The left upright of an entrance door's frame carries the leaf on three hinges (up to 900 N sideways each) and gives its seals their landing faces; 4,000 are needed a year, and the other upright and the head can share the section, about 20,000 m in all. The clear opening runs from 55 to 1995 mm above the floor, between the sill and the head. Measured outward from the clear opening's edge and from the room face toward the landing, the leaf's edge lies at 12 mm, then at 31 mm beyond a depth of 99.5 mm and at 50 mm beyond 115 mm; its 10 mm seals stand on faces at depths of 29.5, 99.5 and 115 mm and are to be squeezed to 7 mm, and the wall starts 65 mm out, with its landing face at a depth of 98 mm. Hinge plates sit 211.5, 991.5 and 1771.5 mm above the floor, each with a wall anchor behind it, 60 mm inside the wall and driven by a 13 mm socket against a 3 mm mounting plate, which is welded into the upright 52 to 55 mm out, from a depth of 18.5 mm to 106.5 mm, while 14 mm pins on the leaf swing in about an axis at (62, 121), reaching 32.5 mm out at a depth of 61.5 mm, 465, 945 and 1585 mm up.

Three seals and a long run of identical section point to one stepped profile, roll-formed from 1.5 mm DC01 and powder-coated after welding.

- **Landing faces.** Each lies 7 mm from its seal's foot, at depths of 22.5, 92.5 and 108 mm. The walls between them stand 18 and 35 mm out, which leaves the leaf 6 and 4 mm of clearance.
- **Casing.** The outer flange runs to 82 mm, so it covers the foam gap and 17 mm of wall. A 10 mm return meets the wall's face.
- **Pin slots.** The pins leave on an arc, moving toward the landing as they withdraw. The slots are therefore 26 mm long and 18 mm high, and shifted 4 mm that way.
- **Anchor holes.** At 20 mm they pass the socket, and a plug can close them.

The top is mitred for the head. The foot is mitred for the sill, and the casing is cut square at the floor.

The model, in FreeCAD:

```python
"""Hinge jamb, modelled upside down: z runs downward from the door's middle, which is 1025 above the floor."""

import FreeCAD as App
import Part
from FreeCAD import Vector

OPEN_Z = 970
FACE = 55
MID = OPEN_Z + FACE  # height of the door's middle; all other heights count from it
T = 1.5
FRAME_R = 2
STEP1_U, STEP2_U, CASING_U = 18, 35, 82  # the two rebates and the casing's edge
STEP1_Y, STEP2_Y, DEPTH = 22.5, 92.5, 108  # the three faces that the seals land on
RETURN, CASING_RETURN = 18.5, 10
PLUG_D = 20
ANCHOR_EDGE = 60
ANCHOR_Y = DEPTH - CASING_RETURN - ANCHOR_EDGE
SEAL_GAP = 7
LIP_Y = STEP1_Y + SEAL_GAP
HINGES = (-780, 0, 780)
HINGE_PLATE_Z = 33.5
HINGE_ANCHORS = [HINGE_PLATE_Z - z for z in HINGES]  # one behind each hinge; z runs downward on this jamb, though HINGES count upward
PINS = (-560, 80, 560)
PIN_D = 14
PANEL_Y, PANEL_T = LIP_Y - 4, 16
BACK_Y = PANEL_Y + PANEL_T
LOCK_Y = BACK_Y + 20
ROOM_SIDE = [(STEP2_U, DEPTH), (STEP2_U, STEP2_Y), (STEP1_U, STEP2_Y), (STEP1_U, STEP1_Y),
             (0, STEP1_Y), (0, 0), (FACE, 0), (FACE, RETURN)]
JAMB = [(CASING_U, DEPTH - CASING_RETURN), (CASING_U, DEPTH), *ROOM_SIDE]


def folded(path, half, t=T, r=FRAME_R):
    """Sheet folded along a path; the metal lies to the left of it. Also returns the (x, y) zones of its bends and upright walls."""
    path = [Vector(x, y, 0) for x, y in path]
    normals = [Vector(a.y - b.y, b.x - a.x, 0).normalize() for a, b in zip(path, path[1:])]
    offset = [path[0] + normals[0] * t]
    outside, inside, zones = [], [], []
    for corner, m, n in zip(path[1:], normals, normals[1:]):
        other = corner + (m + n) * t
        offset.append(other)
        outer, inner = (corner, other) if m.cross(n).z > 0 else (other, corner)
        outside.append(outer)
        inside.append(inner)
        zones.append((outer, outer + (inner - outer) * ((r + t) / t)))
    offset.append(path[-1] + normals[-1] * t)
    zones += [(a, b + n * t) for a, b, n in zip(path, path[1:], normals) if a.x == b.x]

    outline = [p + Vector(0, 0, -half) for p in path + offset[::-1] + path[:1]]
    sheet = Part.Face(Part.makePolygon(outline)).extrude(Vector(0, 0, 2 * half))
    for corners, radius in ((outside, r + t), (inside, r)):
        edges = [e for e in sheet.Edges if any((e.CenterOfMass - p).Length < 0.01 for p in corners)]
        sheet = sheet.makeFillet(radius, edges)
    return sheet, zones


part, zones = folded(JAMB, OPEN_Z + CASING_U + 10)

# mitred at both ends, and cut square where it stands on the floor
side_view = [
    (-T, -OPEN_Z + T),
    (-T, OPEN_Z - T),
    (FACE, MID),
    (CASING_U + T, MID),
    (CASING_U + T, -OPEN_Z - CASING_U - T),
]
outline = [Vector(x, -T, z) for x, z in side_view + side_view[:1]]
part = part.common(Part.Face(Part.makePolygon(outline)).extrude(Vector(0, DEPTH + 2 * T, 0)))

# Walls end square and meet corner to corner; each bend has a small relief.
for p, q in zones:
    for end in (-1, 1):
        z = end * (OPEN_Z + min(p.x, q.x))
        corner = Vector(min(p.x, q.x), min(p.y, q.y), min(z, z + end * 10))
        part = part.cut(Part.makeBox(abs(p.x - q.x), abs(p.y - q.y), 10, corner))

wall_x = STEP1_U - 2 * T
for z in HINGE_ANCHORS:
    part = part.cut(Part.makeCylinder(PLUG_D / 2, 4 * T, Vector(wall_x, ANCHOR_Y, z), Vector(1, 0, 0)))

# the anti-lift pins swing in on an arc
slot_length, slot_width = PIN_D + 12, PIN_D + 4
r = slot_width / 2
y1 = LOCK_Y + 4 - (slot_length - slot_width) / 2
y2 = LOCK_Y + 4 + (slot_length - slot_width) / 2
for z in PINS:
    a, b = Vector(wall_x, y1, z + r), Vector(wall_x, y1, z - r)
    c, d = Vector(wall_x, y2, z - r), Vector(wall_x, y2, z + r)
    slot = Part.Wire([
        Part.Arc(a, Vector(wall_x, y1 - r, z), b).toShape(),
        Part.LineSegment(b, c).toShape(),
        Part.Arc(c, Vector(wall_x, y2 + r, z), d).toShape(),
        Part.LineSegment(d, a).toShape(),
    ])
    part = part.cut(Part.Face(slot).extrude(Vector(4 * T, 0, 0)))

result = part.removeSplitter()
Part.show(result)
```
